Please design the large gear of the forearm's roll drive. It is screwed to a reducer's hollow input flange: pilot 70, outside 96, six M5 threads on an 82 circle. Measure from that flange's face, toward the motor.

Its pinion has module 1.5, 30 teeth and a 20° pressure angle. It lies 112.5 to the side and covers −1 to 13. The pinion's flanks are left as hardened and cut 0.08 thin. A boss in the housing ends 14 from the face, at a radius of 79, and the wall behind is at 19, or at 22 within a diameter of 104. The gear goes in together with the reducer, through a bore of 186. A cable tube passes through the middle.

At peak it carries 5.7 N m, and it turns at up to 1,190 rpm in grease, reversing all day. One per robot, 400 a year.

The centre distance gives the tooth count: 2 × 112.5 / 1.5 − 30 = 120 teeth, 183 over the tips. That passes the 186 bore with 1.5 to spare all round.

The tooth force is only 5.7 / 0.09 = 63 N, so strength doesn't set the width. Wear does, at 11 m/s on the pitch circle and constant reversing. I use 16MnCr5, turned, hobbed and case-hardened. The width is 12: the pinion overlaps it by 1 on either side, and the boss stays 2 away.

After hardening, bore and faces are ground, so that the gear runs true on its 70 pilot. The flanks aren't ground, which saves money. To allow for what the quench moves, the teeth are cut 0.08 thin like the pinion's, and the pair has 0.16 mm of play.

Six 5.5 holes take the screws, whose heads still clear the wall by 5.

The part in CadQuery (millimetres):

```python
"""J4 wheel."""

import math
import cadquery as cq

LEAD_IN = 0.5
CLEARANCE = {3: 3.4, 4: 4.5, 5: 5.5, 6: 6.6, 8: 9, 10: 11, 12: 13.5, 16: 18}


def polar(r, angle):
    return (r * math.cos(math.radians(angle)), r * math.sin(math.radians(angle)))


INPUT_FLANGE = (96, 82, 70)  # of the reducer's hollow input: outside, screw circle, pilot
WHEEL_4 = (1.5, 120, 12, INPUT_FLANGE[2])  # module, teeth, width, bore
BACKLASH = {1: 0.05, 1.5: 0.08}  # by module, on each gear. The flanks stay as hardened, so a pair has play for what the quench moves them


def teeth(m, count, width):
    """The involute teeth of a gear, the first on X."""
    pressure = math.radians(20)
    pitch = m * count / 2
    base, root, tip = pitch * math.cos(pressure), pitch - 1.25 * m, pitch + m

    def half(r):
        rolled = math.acos(min(base / r, 1))
        return math.degrees((math.pi * m / 2 - BACKLASH[m]) / (2 * pitch) + math.tan(pressure) - pressure - math.tan(rolled) + rolled)

    foot = max(base, root + 0.25 * m)
    flank = [(r, half(r)) for r in (foot, pitch, tip)]
    toe = half(foot) + math.degrees(0.2 * m / root)
    outline = cq.Workplane("XY").moveTo(*polar(root, toe - 360 / count))
    for k in range(count):
        a = 360 * k / count
        rising, falling = [polar(r, a - h) for r, h in flank], [polar(r, a + h) for r, h in flank[::-1]]
        outline = (
            outline.lineTo(*polar(root, a - toe))
            .lineTo(*rising[0])
            .threePointArc(rising[1], rising[2])
            .threePointArc(polar(tip, a), falling[0])
            .threePointArc(falling[1], falling[2])
            .lineTo(*polar(root, a + toe))
        )
    return outline.close().extrude(width)


module, count, width, bore_d = WHEEL_4

bore = (
    cq.Workplane("XZ")
    .polyline([
        (0, 0),
        (bore_d / 2 + LEAD_IN, 0),
        (bore_d / 2, LEAD_IN),
        (bore_d / 2, width - LEAD_IN),
        (bore_d / 2 + LEAD_IN, width),
        (0, width),
    ])
    .close()
    .revolve(360, (0, 0), (0, 1))
)

screws = (
    cq.Workplane("XY")
    .polarArray(INPUT_FLANGE[1] / 2, 0, 360, 6)
    .circle(CLEARANCE[5] / 2)
    .extrude(width)
)

result = teeth(module, count, width).cut(bore).cut(screws)
```
